This bar slides along a prosthetic palm and pulls the index finger's tendon. Datum: middle of its underside; x along the slide, y across the palm.
- It rests on two guide blocks centred at y = ±32, each with two M2 threads 4 mm either side of its centre.
- A tendon clamp sits on top at y = −23, with M2 screws at (1.5, −21.15) and (−1.5, −24.85).
- A pusher hangs below on M2 screws at (0, −1.5) and (0, 9), driven from underneath. Its 2.4 mm peg stands at (1.8, −10) and takes the thrust.
- A motor lies 2.5 mm above the underside, over the middle.
- The palm is 80 mm wide.
- Up to 190 N, pushed in near y = −8 and pulled out at y = −23. The blocks resist the twist.
- Ten a year.

The motor leaves 2.5 mm of height, so the bar can be 2 mm thick with 0.5 mm to spare. Four M2 threads must hold in that thickness, five turns each. That speaks for 304 stainless over aluminium. A flat shape with holes is laser work; tapping and countersinking follow.

The bar is 79 mm long, to reach across both blocks, and 9 mm wide. The offset between push and pull is about 15 mm: 190 × 14.7 = 2.8 N m, which the two blocks share. The bar then bends with 1.4 N m in its own plane. Its section modulus is least at the peg's hole, which lies off the middle: about 18.6 mm³. The stress there is at most about 75 MPa, well under the 205 MPa or so at which 304 yields.

The four holes over the blocks are countersunk, so their heads lie just below the surface. A 2.5 mm hole takes the pusher's peg, which spares the small screws the thrust. The corners are rounded at 3 mm.

The part in build123d (millimetres):

```python
"""Index bar."""

from typing import NamedTuple
from build123d import *

Y = Vector(0, 1, 0)
Z = Vector(0, 0, 1)
SIDES = (-1, 1)
ON_FACE = (Align.CENTER, Align.CENTER, Align.MIN)
PITCH = {2: 0.4, 2.5: 0.45, 3: 0.5, 4: 0.7, 5: 0.8}
CLEARANCE = {2: 2.4, 2.5: 2.9, 3: 3.4, 4: 4.3, 5: 5.5}
SUNK_HEAD = 2.24
DRILL_POINT = 0.3
GUIDE_SCREW = 4
GUIDE_SCREW_SUNK = 0.2
GUIDE_X = (0, 1.5)
RAIL_Y = 32
BAR_L = 79
BAR_W = 9
BAR_T = 2
BAR_R = 3
BAR_HOLE = (1.8, -10)
BAR_HOLE_D = 2.5
GRIP_T = 2
GRIP_SCREW = (1.5, 1.85)
GRIP_Y = {"index": -23, "middle": -14, "ring": 14, "little": 23}  # the fingers' tendon clamps; this bar carries only the index finger's
DOG_T = 3
DOG_SCREW_Y = (-1.5, 9, 18.5)


class Bore(NamedTuple):
    """A hole from the face at which it starts. kind: drilled, reamed or tapped."""
    at: Vector
    along: Vector
    d: float
    depth: float
    kind: str = "drilled"
    through: bool = True
    sink: float = 0

    @property
    def pilot(self):
        return round(self.d - PITCH[self.d], 2) if self.kind == "tapped" else self.d

    @property
    def drilled(self):
        return self.depth + 2 * PITCH[self.d] if self.kind == "tapped" and not self.through else self.depth


def plain(at, along, d, depth):
    return Bore(Vector(at), along, d, depth)


def clear(at, along, screw, depth, sunk=False):
    return Bore(Vector(at), along, CLEARANCE[screw], depth, sink=SUNK_HEAD * screw * sunk)


def tapped(at, along, screw, depth, through=False):
    return Bore(Vector(at), along, screw, depth, "tapped", through)


def drill(*groups):
    for bore in (b for group in groups for b in group):
        mouth = Plane(bore.at, z_dir=bore.along)
        with Locations(mouth):
            Cylinder(bore.d / 2, bore.depth, align=ON_FACE, mode=Mode.SUBTRACT)
            if bore.sink:
                Cone(bore.sink / 2, bore.d / 2, (bore.sink - bore.d) / 2, align=ON_FACE, mode=Mode.SUBTRACT)
            if not bore.through:
                Cylinder(bore.pilot / 2, bore.drilled, align=ON_FACE, mode=Mode.SUBTRACT)
        if not bore.through:
            with Locations(mouth.offset(bore.drilled)):
                Cone(bore.pilot / 2, 0, DRILL_POINT * bore.pilot, align=ON_FACE, mode=Mode.SUBTRACT)


def both(half):
    return -half, half


def outline(plane, corners):
    """A sketch through corners (u, v) or (u, v, radius)."""
    with BuildSketch(plane) as sketch:
        with BuildLine():
            Polyline([c[:2] for c in corners], close=True)
        make_face()
        for corner in (c for c in corners if len(c) > 2):
            fillet(sketch.vertices().sort_by_distance((*corner[:2], 0))[0], corner[2])
    return sketch.sketch


def window(x0, x1, y0, y1, r):
    return [(x0, y0, r), (x1, y0, r), (x1, y1, r), (x0, y1, r)]


def strip_of(corners, thickness, *holes):
    with BuildPart() as strip:
        extrude(outline(Plane.XY, corners), thickness, dir=Z)
        drill(*holes)
    return strip.part


INDEX_BAR_SCREWS, FINGER_BAR_SCREWS = ([Bore(Vector(x, y + dy, BAR_T), -Z, CLEARANCE[2], BAR_T, sink=2 * (SUNK_HEAD + GUIDE_SCREW_SUNK)) for y in both(RAIL_Y) for dy in both(GUIDE_SCREW)] for x in GUIDE_X)
GRIP_SCREWS = [clear((s * GRIP_SCREW[0], s * GRIP_SCREW[1], GRIP_T), -Z, 2, GRIP_T) for s in SIDES]
INDEX_DOG_SCREWS = [clear((0, y, -DOG_T), Z, 2, DOG_T, sunk=True) for y in DOG_SCREW_Y[:2]]


def bar_taps(fingers, dog_screws):
    spots = [b.at + Y * GRIP_Y[name] for name in fingers for b in GRIP_SCREWS] + [b.at for b in dog_screws]
    return [tapped((at.X, at.Y, BAR_T), -Z, 2, BAR_T, True) for at in spots]


INDEX_BAR_TAPS = bar_taps(["index"], INDEX_DOG_SCREWS)
INDEX_BAR_HOLE = [plain((*BAR_HOLE, BAR_T), -Z, BAR_HOLE_D, BAR_T)]
BAR_OUTLINE = window(*both(BAR_W / 2), *both(BAR_L / 2), BAR_R)

result = strip_of(BAR_OUTLINE, BAR_T, INDEX_BAR_SCREWS, INDEX_BAR_TAPS, INDEX_BAR_HOLE)
```
